In a dispensing machine, a needle sensor of 110 g has to sit to the left of a short post and stay level. The post is 40 x 40 mm with an M8 thread in the middle of its top; take that thread as the datum. The sensor's base is 64 x 64 mm, centred 52 mm to the left, and has two clearance holes for M4 on a diagonal, at 22 mm left and front of its centre and 22 mm right and rear of it. Its screws reach 4 mm below the base. A cup turns 34 mm to the right of the datum and must not be touched. The place is indoors, with occasional drops of adhesive. We need 40 a year.

The load is about 1 N, so bending hardly matters; what counts is thread for the sensor's screws and a flat seat. I cut the plate by laser from 6 mm 5052 sheet, then drill and tap it. Six millimetres hold the 4 mm of M4 thread that the screws use, with 2 mm to spare.

The outline is 112 x 66 mm. It runs 1 mm past the sensor at front and rear and 8 mm past it on the left. On the right it ends flush with the post, 20 mm from the datum, which leaves 14 mm to the cup. One 9 mm hole takes the M8 screw. A single screw doesn't fix the angle, so the plate is squared by hand before it is tightened. The corners have a 4 mm radius.

CAD program (CadQuery, mm):

```python
"""Sensor plate."""

import cadquery as cq

SIDES = (-1, 1)
CLEAR = {3: 3.4, 4: 4.5, 5: 5.5, 6: 6.6, 8: 9}
STATION_W = 66
STATION_T = 6
STATION_POST_X = -118
SENSOR_X = -170
SENSOR_HOLES = 44
SENSOR_PLATE_X = (-210, -98)


plate = (
    cq.Workplane("XY")
    .moveTo(sum(SENSOR_PLATE_X) / 2 - STATION_POST_X, 0)
    .rect(SENSOR_PLATE_X[1] - SENSOR_PLATE_X[0], STATION_W)
    .extrude(STATION_T)
    .edges("|Z")
    .fillet(4)
    .faces(">Z")
    .workplane(origin=(0, 0, 0))
    .hole(CLEAR[8])
    .faces(">Z")
    .workplane(origin=(0, 0, 0))
    .pushPoints([(SENSOR_X - STATION_POST_X + s * SENSOR_HOLES / 2, s * SENSOR_HOLES / 2) for s in SIDES])
    .hole(4)
)

result = plate
```
